Design the claw of a folding grappling hook, 12,000 a year, for catching ledges and branches in water and grit. It swings on a 6.8 mm pin in a fork 5.4 mm wide. From the pivot, x runs outward and y toward the crown. The shaft's axis is at x = -19.5; the shaft is 10 mm thick, and 8 mm beside the claw's inner end. Round it, a 17.5 mm collar offers a stop at y = 4.5, from x = -15.3 to -10.7, in a notch 5.8 mm wide. A cap, 32 mm across and 6.5 mm thick, closes to y = 10 to hold the claw open, lifts to 16.25 to free it, and drops to 9.5 to keep it folded toward the rope. Open, the point must stand 75 mm or more from the axis; folded, everything stays within 40 mm. The point takes 800 N, in line with a rope eye on the axis at y = -186.

The load passes 84.5 mm from the pivot, and the stop lies only 12.8 mm inboard, so the heel presses on it with 5.3 kN. That bends the heel's nose to about 580 MPa, before any notch effect. I choose 420 stainless plate, 5 mm thick, laser cut and hardened to about 50 HRC. The nose's root leaves the seat on a 2 mm radius and runs on in one of 5 mm, to spread the stress.

The heel's top is ground at y = 10, where the cap meets it. Folded, the nose stands 0.3 mm outside the cap's rim, which bars its return.

The point lies at (66, -53.5), 85.5 mm from the axis. Five teeth at about 7 mm pitch grip in the hollow edge, with gullets rounded to 0.8 mm against quench cracks. Both cheeks are ground at 4° toward a 3.2 mm point. The 7 mm pivot hole leaves 0.2 mm of play, because it is not ground after hardening.

CAD program (FreeCAD, mm):

```python
"""Claw."""

import FreeCAD as App
import Part
from FreeCAD import Vector
from math import copysign, cos, hypot, radians, sin, sqrt

PIVOT_H = 12.5
SEAT_H = 17
PIN_HOLE = 7
CLAW_T = 5
POINT = (66, -53.5)
POINT_T = 3.2
POINT_TAPER = 4
BACK = [(2, 8.6), (20, 4.6), (40, -5.4), (61, -30.5)]
THROAT = [(-4, -9.5), (12, -9), (27.5, -12.5)]
BEAK_ROOT, BEAK_R = (54.5, -33), 130
TEETH, TOOTH_CENTRE, TOOTH_R, TOOTH_DEPTH, GULLET_R = 5, (2, -70), 60, 5, 0.8
FIRST_TOOTH, TOOTH_STEP, TOOTH_BACK = 66, 6.8, 5  # degrees about the teeth's centre
HEEL_L, HEEL_H, HEEL_PAD, HEEL_ROOT = 14.6, 10, 3.5, 11
LEAD_R, LEAD_TURN, HEEL_ROOT_R = 2, 25, 5  # the nose's root leaves the seat on a short arc and sweeps on in a wide one
HEEL_SEAT = SEAT_H - PIVOT_H
HEEL_R = hypot(HEEL_L, HEEL_SEAT)


def arc(start, middle, end):
    """An arc through three points."""
    return Part.Arc(start, middle, end).toShape()


def radius_arc(start, end, radius):
    """A short arc that bulges to the left of its travel, or to the right if the radius is negative."""
    chord = end - start
    sag = copysign(abs(radius) - sqrt(radius ** 2 - (chord.Length / 2) ** 2), radius)
    left = Vector(-chord.y, chord.x, 0) / chord.Length
    return arc(start, (start + end) * 0.5 + left * sag, end)


def tangent_arc(previous, end):
    """An arc that carries on smoothly from the end of the previous edge."""
    start = previous.valueAt(previous.LastParameter)
    chord = end - start
    # The arc's middle lies halfway in angle between the tangent and the chord
    halfway = previous.tangentAt(previous.LastParameter) + chord / chord.Length
    return arc(start, start + halfway * (chord.Length / halfway.Length ** 2), end)


def claw_outline(stock=0):
    """The claw seen along its pin, with grinding stock on top of the heel if asked."""
    def on_row(radius, angle):
        a = radians(angle)
        return Vector(TOOTH_CENTRE[0] + radius * cos(a), TOOTH_CENTRE[1] + radius * sin(a), 0)

    point, beak_root = Vector(*POINT), Vector(*BEAK_ROOT)
    back = [Vector(*p) for p in BACK]
    throat = [Vector(*p) for p in THROAT]
    angles = [FIRST_TOOTH - TOOTH_STEP * i for i in range(TEETH)]
    tips = [on_row(TOOTH_R, a) for a in angles]
    gullets = [on_row(TOOTH_R + TOOTH_DEPTH, a - TOOTH_BACK) for a in angles[:-1]] + [beak_root]
    top = HEEL_H + stock
    heel_top = Vector(-sqrt(HEEL_R ** 2 - top ** 2), top, 0)
    heel_tip = Vector(-HEEL_L, HEEL_SEAT, 0)
    heel_root = Vector(-HEEL_ROOT, HEEL_SEAT, 0)
    turn = radians(LEAD_TURN)

    seat = Part.makeLine(heel_tip, heel_root)
    lead_end = heel_root + Vector(LEAD_R * sin(turn), -LEAD_R * (1 - cos(turn)), 0)
    lead = tangent_arc(seat, lead_end)
    sweep_end = lead_end + Vector(HEEL_ROOT_R * (1 - sin(turn)), -HEEL_ROOT_R * cos(turn), 0)
    sweep = tangent_arc(lead, sweep_end)

    edges = Part.makePolygon([back[0], Vector(-HEEL_PAD, top, 0), heel_top]).Edges
    edges += [
        radius_arc(heel_top, heel_tip, -HEEL_R),
        seat,
        lead,
        sweep,
        tangent_arc(sweep, throat[0]),
        arc(*throat),
    ]
    edges += Part.makePolygon([throat[2]] + [corner for tooth in zip(tips, gullets) for corner in tooth]).Edges
    edges.append(radius_arc(beak_root, point, BEAK_R))

    # The back, drawn from the heel to the point and joined on from the point to the heel
    shoulder = arc(*back[:3])
    nape = tangent_arc(shoulder, back[3])
    edges += [tangent_arc(nape, point), nape, shoulder]

    return Part.Wire(edges), [throat[2], *gullets]


outline, roots = claw_outline()
claw = Part.Face(outline).extrude(Vector(0, 0, CLAW_T))

# Round the roots of the teeth
root_edges = [
    edge for edge in claw.Edges
    if any(all(hypot(v.X - root.x, v.Y - root.y) < 1e-4 for v in edge.Vertexes) for root in roots)
]
claw = claw.makeFillet(GULLET_R, root_edges)
claw = claw.cut(Part.makeCylinder(PIN_HOLE / 2, CLAW_T + 2, Vector(0, 0, -1)))
claw.translate(Vector(0, 0, -CLAW_T / 2))

# Both cheeks are ground thinner toward the point
result = claw
for side, base in [(1, 0), (-1, -CLAW_T)]:
    cheek = Part.makeBox(200, 200, CLAW_T, Vector(-100, -100, base))
    cheek.rotate(Vector(0, 0, 0), Vector(1, 0, 0), side * POINT_TAPER)
    cheek.translate(Vector(*POINT, side * POINT_T / 2))
    result = result.cut(cheek)

Part.show(result)
```
